One phase of a servo motor needs a conductor from two coil ends to its plug. Heights count from the floor of the insulating groove in which it lies, angles from the plug's direction, clockwise as seen from the plug. The groove is 0.7 mm wide and 3.8 mm deep. It follows radius 21.95 mm round the motor's axis from 97° to 369°, then turns outward, parallel to the 0° line and 5 mm beside it.

The coil ends, 0.41 mm thick over their enamel, cross the groove's walls at 103.5° and 283.5°, about 4.9 mm up, and are joined for good. A roof closes the space at 6.4 mm. The plug's face is 7.5 mm up, and its receptacle takes a DIN 46244 tab of 2.8 x 0.5 mm, centred 28.7 mm out and 6 mm deep. The current is 2.1 A continuous and 7.6 A at peak, near a winding at 143 °C. Yearly need: 30,000.

The plug's tab is 0.5 mm thick, so the whole conductor is made from 0.5 mm copper strip, tinned for the contact. Standing on edge, it bends round the motor's axis the easy way. Forks and tab all lie in the plane of the flat blank: it is stamped in one piece, rolled to radius 21.95 mm and bent once more into the leg, with 0.5 mm inside radius.

The running section is 1.5 mm high. That makes 0.75 mm², or 2.8 A/mm² at 2.1 A.

Two forks, 2.4 mm wide, rise to 6.2 mm, just under the roof. Their slots are 0.5 mm wide and 1.5 mm deep, so the wire drops in and rests above the groove's walls while it is welded. The strip runs 1.2 mm past the first fork. The tab rises to 13.5 mm, which puts 6 mm into the plug, and its tip has 0.6 mm bevels to lead it in.

The part in CadQuery (millimetres):

```python
"""U bar."""

from math import asin, atan2, cos, degrees, hypot, radians, sin
import cadquery as cq

TEETH = 12
BAR_W = 1.5
BAR_T = 0.5
BAR_OVER = 1.2
BAR_BEND = 0.5
BAR_STRAIGHT = 0.6
BAR_R = 21.95
FORK_W, FORK_H, FORK_SLOT, FORK_SLOT_L, FORK_TURN = 2.4, 6.2, 0.5, 1.5, -1.5  # a coil's end is welded into each fork
TAB_X, TAB_W, TAB_H, TAB_PITCH, TAB_LEAD = 28.7, 2.8, 13.5, 5, 0.6  # tabs 2.8 x 0.5 to DIN 46244 for the power plug
CARRIER_OUT = 32.6


def polar(r, angle):
    return r * cos(radians(angle)), r * sin(radians(angle))


def turned(point, angle):
    c, s = polar(1, angle)
    return point[0] * c - point[1] * s, point[0] * s + point[1] * c


SLOT_ANGLE = 180 / TEETH
FORK_ANGLES = [SLOT_ANGLE * (2 * k + 1) + FORK_TURN for k in (3, 9)]
TAB_Y = TAB_PITCH
LEG_END, LEG_BEND = TAB_X + TAB_W / 2, BAR_BEND + BAR_T / 2


def bar_span():
    """First and last angle of a bar's arc. A phase bar runs on to the plug, where a leg turns outward."""
    over = degrees((FORK_W / 2 + BAR_OVER) / BAR_R)
    last = 360 + degrees(asin((TAB_Y - LEG_BEND) / hypot(BAR_R + LEG_BEND, BAR_STRAIGHT)) - atan2(BAR_STRAIGHT, BAR_R + LEG_BEND))
    return FORK_ANGLES[0] - over, last


def leg_centre():
    """The centre of the bend between a phase bar's arc and its leg."""
    return turned((BAR_R + LEG_BEND, BAR_STRAIGHT), bar_span()[1])


def bar_plan(width):
    """A band of that width along a bar."""
    first, last = bar_span()
    middle = (first + last) / 2
    inner, outer = BAR_R - width / 2, BAR_R + width / 2
    x, y = leg_centre()

    def bend_middle(r):
        dx, dy = polar(r, (last - 90) / 2)
        return x + dx, y + dy

    return (
        cq.Workplane("XY")
        .moveTo(*polar(inner, first))
        .threePointArc(polar(inner, middle), polar(inner, last))
        .lineTo(*turned((inner, BAR_STRAIGHT), last))
        .threePointArc(bend_middle(LEG_BEND + width / 2), (x, TAB_Y + width / 2))
        .lineTo(LEG_END, TAB_Y + width / 2)
        .lineTo(LEG_END, TAB_Y - width / 2)
        .lineTo(x, TAB_Y - width / 2)
        .threePointArc(bend_middle(LEG_BEND - width / 2), turned((outer, BAR_STRAIGHT), last))
        .lineTo(*polar(outer, last))
        .threePointArc(polar(outer, middle), polar(outer, first))
        .close()
    )


def make_bar():
    """It stands on z = 0, the groove's floor, and rises toward -Z: a fork for each coil end, and on a phase bar the tab."""
    between_forks = (
        cq.Workplane("XY")
        .workplane(offset=-BAR_W)
        .circle(CARRIER_OUT)
        .polarArray(BAR_R, FORK_ANGLES[0], 360, len(FORK_ANGLES))
        .rect(2 * BAR_T, FORK_W)
        .extrude(-FORK_H)
    )
    slots = (
        cq.Workplane("XY")
        .workplane(offset=-FORK_H)
        .polarArray(BAR_R, FORK_ANGLES[0], 360, len(FORK_ANGLES))
        .rect(2 * BAR_T, FORK_SLOT)
        .extrude(FORK_SLOT_L)
    )
    tab = (
        cq.Workplane("XZ", origin=(0, TAB_Y, 0))
        .center(TAB_X, -TAB_H / 2)
        .rect(TAB_W, TAB_H)
        .extrude(BAR_T / 2, both=True)
        .edges("|Y and <Z")
        .chamfer(TAB_LEAD)
    )
    return bar_plan(BAR_T).extrude(-FORK_H).cut(between_forks).cut(slots).union(tab)


result = make_bar()
```
